This spring sits in a prosthetic foot and helps the ankle motor at push-off, adding at least 25 N·m when the toes are 10° up and nothing when they point down. From the ankle axis, the flat top of the foot plate lies 50 mm below, with two M6 screws coming up through it 134 mm forward, 8 mm each side of the centre line. A roller, 16 mm in diameter and 6.4 to 17.4 mm inward of that line, swings on a 38 mm arm from 45° below forward at 0° to 75° below at 30° toes up. The ankle bracket stands on the plate as far as 38 mm forward and 5.3 mm inward, and the foot's opening is 60 mm wide as far as 124 mm forward. Ahead of that, the toe cap leaves a recess over the plate 46 mm wide and 5.2 mm high, which ends 146 mm forward. Five a year.

The roller sinks as the toes rise, so a blade screwed down at the ball of the foot and reaching back under it is loaded only then. Free, the blade stands about 7° up from a bend of 20 mm inside radius, and the roller meets it at 0°.

It is 4.76 mm spring steel, cut by laser, tapped and set on the brake while soft, then hardened and tempered to about 45 HRC; no mould is needed. A finger 11.5 mm wide passes beside the bracket under the roller. Toward the bend the blade widens to 50 mm, following the bending moment, so the whole length works.

It adds an estimated 28 N·m at 10°. At the 30° stop the roller presses with about 2 kN, 100 mm from the bend: 2,000 × 100 / (50 × 4.76² / 6) = 1,060 MPa. That is why plain steel will not do, nor spring steel left soft; at 45 HRC it yields at about 1,300 MPa. The two M6 holes are tapped in the blade itself, so no nuts stand above it.

The part in build123d (millimetres):

```python
"""Leaf spring. Drawn pressed down by the roller at 29 degrees toes up; free, it stands 6.8 degrees higher, at 7.2 to the foot plate.

x runs forward from the ankle axis, y inward from the centre line, and z up from the top of the foot plate, 50 below that axis.
"""

import math
from build123d import *

SHANK_LEAN = 49
FOOT_DROP = 20
TOES_UP = SHANK_LEAN - FOOT_DROP
PLATE_TOP = -50
TOE_BREAK = 110
LEAF = 4.76
LEAF_BEND = 20
LEAF_PLAN = [(142, -15), (142, 15), (113, 25), (44, 25), (31, 17.5), (6, 17.5), (6, 6), (40, 6), (107, -25), (113, -25)]
LEAF_SCREWS = [(134, -8), (134, 8)]
FOLLOWER_ARM = 38
FOLLOWER_ANGLE = -45
ROLLER = (10.1, 16, 11)


def polar(radius, angle, about=(0, 0)):
    return about[0] + radius * math.cos(math.radians(angle)), about[1] + radius * math.sin(math.radians(angle))


def heading(a, b):
    return math.degrees(math.atan2(b[1] - a[1], b[0] - a[0]))


def prism(sketch, z0, z1, mode=Mode.ADD):
    extrude(Pos(0, 0, z0) * sketch, amount=z1 - z0, dir=(0, 0, 1), mode=mode)


def discs(points, diameter):
    with BuildSketch() as circles:
        with Locations(*points):
            Circle(diameter / 2)
    return circles.sketch


def oblong(at, width, height, radius=0, angle=0):
    with BuildSketch() as shape:
        with Locations(Location(at, angle)):
            RectangleRounded(width, height, radius) if radius else Rectangle(width, height)
    return shape.sketch


def holes(points, diameter, z0, z1):
    prism(discs(points, diameter), z0, z1, Mode.SUBTRACT)


def leaf_plan():
    """A blade that tapers with its bending moment; its finger reaches back beside the foot bracket, under the roller."""
    with BuildSketch() as plan:
        Polygon(*LEAF_PLAN, align=None)
        fillet(plan.vertices(), 3)
    return plan.sketch


def leaf_slope(toes_up):
    """The blade's angle to the foot plate when it touches the roller."""
    roller, bend = polar(FOLLOWER_ARM, FOLLOWER_ANGLE - toes_up), (TOE_BREAK, PLATE_TOP + LEAF + LEAF_BEND)
    return math.degrees(math.asin((LEAF_BEND - ROLLER[1] / 2) / math.dist(roller, bend))) - heading(roller, bend)


LEAF_RISE = leaf_slope(TOES_UP)
LEAF_ALLOWANCE = math.radians(LEAF_RISE) * (LEAF_BEND + LEAF / 2)

# Beside the drive's 100 N m it gives 18 at 5 degrees toes up, 28 at 10 and 30 at 15; at the stop it presses with 2 kN, at 1070 MPa
hinge = Axis((TOE_BREAK, 0, LEAF + LEAF_BEND), (0, 1, 0))
with BuildPart() as leaf:
    prism(leaf_plan() & oblong((TOE_BREAK + 50, 0), 100, 100), 0, LEAF)
    revolve(leaf.faces().sort_by(Axis.X)[0], hinge, LEAF_RISE)
    blade = (Pos(LEAF_ALLOWANCE, 0) * leaf_plan()) & oblong((TOE_BREAK - 100, 0), 200, 100)
    extrude(blade.rotate(hinge, LEAF_RISE), amount=LEAF)
    holes(LEAF_SCREWS, 6, 0, LEAF)

result = leaf.part
```
